Two of a quadcopter's four motors turn clockwise seen from above, and this is their shaft; the yearly need is 4,000. With heights from the motor's foot, it runs in two bearings of 4 mm bore, at 0 to 4 and 9.5 to 13.5 mm, whose inner rings are 5.6 mm across. A bell cap with a 5.5 mm H7 bore is pressed on from above and must stop with its underside at 16 mm and its top at 20 mm. The propeller, 7.5 mm thick with a 5 mm bore, sits on the cap under a flanged M5 x 0.8 lock nut 6.2 mm high, available in either hand; it must not work loose. Below the lower bearing come a 0.5 mm washer and a 0.6 mm DIN 6799 clip for a 3.2 mm groove, in an 8 mm hole 4 mm deep. The propeller pulls up with 9 N at 21,000 rpm, and crashes try to bend the shaft.

On a clockwise rotor, drag pushes the propeller anticlockwise against the shaft. That tightens a left-hand nut and would loosen a right-hand one, so the M5 thread is left-hand.

Crashes decide the material: 42CrMo4, turned, hardened and ground. The 3.992 mm journal slides into the bearings. Above them a 5.4 mm step rests on the upper inner ring without touching the outer one. A 7.5 mm collar ends at 16 mm and stops the cap, whose seat is 5.535 mm for a firm press.

From 19.7 mm a 4.98 mm spindle centres the propeller. The thread starts at 25 mm, inside the hub, so the nut can clamp fully, and ends at 34.3 mm, just above the nut. The clip's groove is the thinnest section: 9 N on 8 mm² is only 1.1 MPa. The lower end stops at -2.4 mm, inside the hole.

CAD program (FreeCAD, mm):

```python
"""Shaft left-hand. For the clockwise rotors: M5 left-hand."""

import FreeCAD as App
import Part
from FreeCAD import Vector

M5 = 5
LEAD_IN = 0.3
TUBE_H = 13.5
BEARING_BORE = 4
CAP_CEILING = 16
WASHER_T = 0.5
GROOVE_D = 3.2
GROOVE_W = 0.65
SHAFT_END, SHAFT_STEP_D, COLLAR_D, COLLAR_T = -2.4, 5.4, 7.5, 1.2
HUB_BORE, PRESS = 5.5, 0.035  # reamed H7 on a ground seat: it holds the shaft against the lock nut while a hand holds the bell
JOURNAL_D = BEARING_BORE - 0.008  # g5: the bell slides out of its bearings
SPINDLE_D = M5 - 0.02  # centres the propeller's bore
SHAFT_SEAT_Z, THREAD_Z, SHAFT_TOP = 19.7, 25, 34.3


def turned(profile):
    """A solid of revolution about z from (diameter, z) corners."""
    points = [Vector(d / 2, 0, z) for d, z in profile]
    face = Part.Face(Part.makePolygon(points + points[:1]))
    return face.revolve(Vector(0, 0, 0), Vector(0, 0, 1), 360)


c, seat, groove = LEAD_IN, HUB_BORE + PRESS, -WASHER_T - GROOVE_W

result = turned([(0, SHAFT_END), (JOURNAL_D - 2 * c, SHAFT_END), (JOURNAL_D, SHAFT_END + c), (JOURNAL_D, groove), (GROOVE_D, groove),
               (GROOVE_D, -WASHER_T), (JOURNAL_D, -WASHER_T), (JOURNAL_D, TUBE_H), (SHAFT_STEP_D, TUBE_H), (SHAFT_STEP_D, CAP_CEILING - COLLAR_T),
               (COLLAR_D, CAP_CEILING - COLLAR_T), (COLLAR_D, CAP_CEILING), (seat, CAP_CEILING), (seat, SHAFT_SEAT_Z - 2 * c), (SPINDLE_D, SHAFT_SEAT_Z),
               (SPINDLE_D, THREAD_Z), (M5, THREAD_Z), (M5, SHAFT_TOP - 2 * c), (M5 - 4 * c, SHAFT_TOP), (0, SHAFT_TOP)])
Part.show(result)
```
